This part closes the rear of a model engine and holds its rewind starter. Datum: the crank axis and the rear cover's face, depths rearward. The cord leaves along +y.

- Cover: 32.5 mm square, turned −29° from this frame, with four M2.6 holes on a 39 mm circle.
- Spool: 27.4 mm across, rear end at 16.7 mm. It turns on a pivot in its 4.7 mm bore, from 12.4 mm back. A 2.2 × 4.5 mm tapping screw and 6 mm washer hold it.
- Flat spiral spring behind the spool, 12.9 to 16.4 mm deep. Its outer eye, 2.1 mm inside, is 13.3 mm from the axis at 199°.
- Cord: 1.5 mm, at x = −11.2 and 9 mm deep. Its eyelet has a 4.08 mm shank, 4.5 mm long, and seats at y = 17.
- Pull up to 150 N; dust, fuel, knocks.
- Reach at most 24 mm behind the cover.
- 20,000 a year.

One PA6 moulding can be cup, pivot, spring anchor and cord outlet together, and nylon stands knocks and fuel. The cup opens toward the cover, so everything inside draws in one direction. Only the outlet needs a slide.

The drum is 32 mm across with walls and floor of about 1.6 mm, and it ends 18.5 mm behind the cover. Inside it tapers from 28.9 to 28.5 mm, which leaves the spool at least 0.5 mm a side.

A 4.4 mm post carries the spool and is bored for the tapping screw. A second post, 1.7 to 1.9 mm thick, takes the spring's eye in its own pocket. That pocket reaches past the drum's inner wall, so a keel outside keeps about 1.2 mm of material round it.

The outlet boss has 1.35 mm of wall round the eyelet's 4 mm hole. A 3.5 mm thick square flange takes the four screws.

The part in OpenSCAD (millimetres):

```openscad
// Starter housing. Built with the cord's outlet along y and z pointing rearward; the rear cover's face lies at z = 21, so depth is z - 21.

$fn = 96;
eps = 0.01;

cover_screw = [2.6, 0.45];
starter_pcd = 39;
plate_w = 32.5;
plate_r = 2.4;
plate_draft = 1;
cover_x = 21;
starter_x = 24.5;
cup_x = 39.5;
cup_d = 32;
cup_draft = 0.7;
cup_chamfer = 0.6;
wall = 1.6;
spool_x = [22.5, 27, 32, 33.6, 37.7];
post_d = 4.4;
post_x = 33.2;
spool_screw = [2.2, 4.5];
coil_start = 5.4;
coil_r = 7.5;
coil_step = 0.22;
half_coils = 22;
hook_r = 1.2;
cord_lean = 29;
cord_off = 11.2;
cord_x = 30;
boss_end = 17;
keel_angle = 228;
tube_bore = 2.5;

hook_angle = keel_angle - cord_lean;
eyelet_d = 4;
outlet_d = 6.7;
cup_floor = cup_x - wall;
coils = [coil_start, for (k = [0 : half_coils - 1]) coil_r + k * coil_step];  // where the spring crosses its x axis
anchor_r = coils[len(coils) - 1] + hook_r;
anchor_room = 4;
cup_room = [[cup_d - 2 * wall + 0.1, cover_x - eps], [cup_d - 2 * wall - 0.3, cup_floor]];

// Revolves a profile of [diameter, z] pairs about the z axis.
module turned(profile) {
    rotate_extrude()
        polygon(concat(
            [[0, profile[0][1]]],
            [for (p = profile) [p[0] / 2, p[1]]],
            [[0, profile[len(profile) - 1][1]]]
        ));
}

module at_outlet() {
    translate([-cord_off, 0, cord_x]) rotate([-90, 0, 0]) children();
}

module at_anchor() {
    rotate([0, 0, hook_angle]) translate([anchor_r, 0, 0]) children();
}

module plate() {
    h = starter_x - cover_x;
    c = plate_w / 2 - plate_r;
    rotate([0, 0, -cord_lean])
        hull()
            for (x = [-c, c], y = [-c, c])
                translate([x, y, cover_x])
                    cylinder(h = h, r1 = plate_r, r2 = plate_r - h * tan(plate_draft));
}

// Raises a convex outline to the cup's end, with draft and a chamfered rim.
module drafted() {
    rim_x = cup_x - cup_chamfer * cos(cup_draft);
    layers = [  // z, inset
        [starter_x, 0],
        [rim_x, (rim_x - starter_x) * tan(cup_draft)],
        [cup_x, (cup_x - starter_x) * tan(cup_draft) + cup_chamfer]
    ];
    hull()
        for (l = layers)
            translate([0, 0, l[0] - eps])
                linear_extrude(height = eps)
                    offset(delta = -l[1]) children();
}

// drum, with a keel round the spring's eye
keel = [
    for (p = [[-30, cup_d / 2 - 0.1], [0, cup_d / 2 + 1], [30, cup_d / 2 - 0.1]])
        p[1] * [cos(p[0]), sin(p[0])]
];

module drum() {
    rotate([0, 0, hook_angle]) {
        drafted() circle(d = cup_d);
        drafted() polygon(concat([[0, 0]], keel));
    }
}

module cover_holes() {
    for (i = [0 : 3])
        rotate([0, 0, 45 - cord_lean + i * 90])
            translate([starter_pcd / 2, 0, cover_x - eps])
                cylinder(h = starter_x - cover_x + 2 * eps, d = cover_screw[0] + 0.2);
}

module cup() {
    difference() {
        union() {
            difference() {
                union() {
                    plate();
                    drum();
                    at_outlet() turned([[7.1, 2], [outlet_d, boss_end]]);
                }
                turned(cup_room);
                at_anchor() turned([[anchor_room + 0.4, cover_x - eps], [anchor_room, cup_floor]]);
            }
            turned([[post_d, post_x], [post_d + 0.1, cup_floor + eps]]);
            at_anchor() turned([[1.7, spool_x[3] + 0.5], [1.9, cup_floor + eps]]);  // the post for the spring's eye
        }
        turned([[0.8 * spool_screw[0], post_x - eps], [0.75 * spool_screw[0], cup_floor]]);
        at_outlet()
            turned([
                [tube_bore + 0.3, 0],
                [tube_bore + 0.6, boss_end - 5],
                [eyelet_d, boss_end - 5],
                [eyelet_d, boss_end + eps]
            ]);
        cover_holes();
    }
}

cup();
```
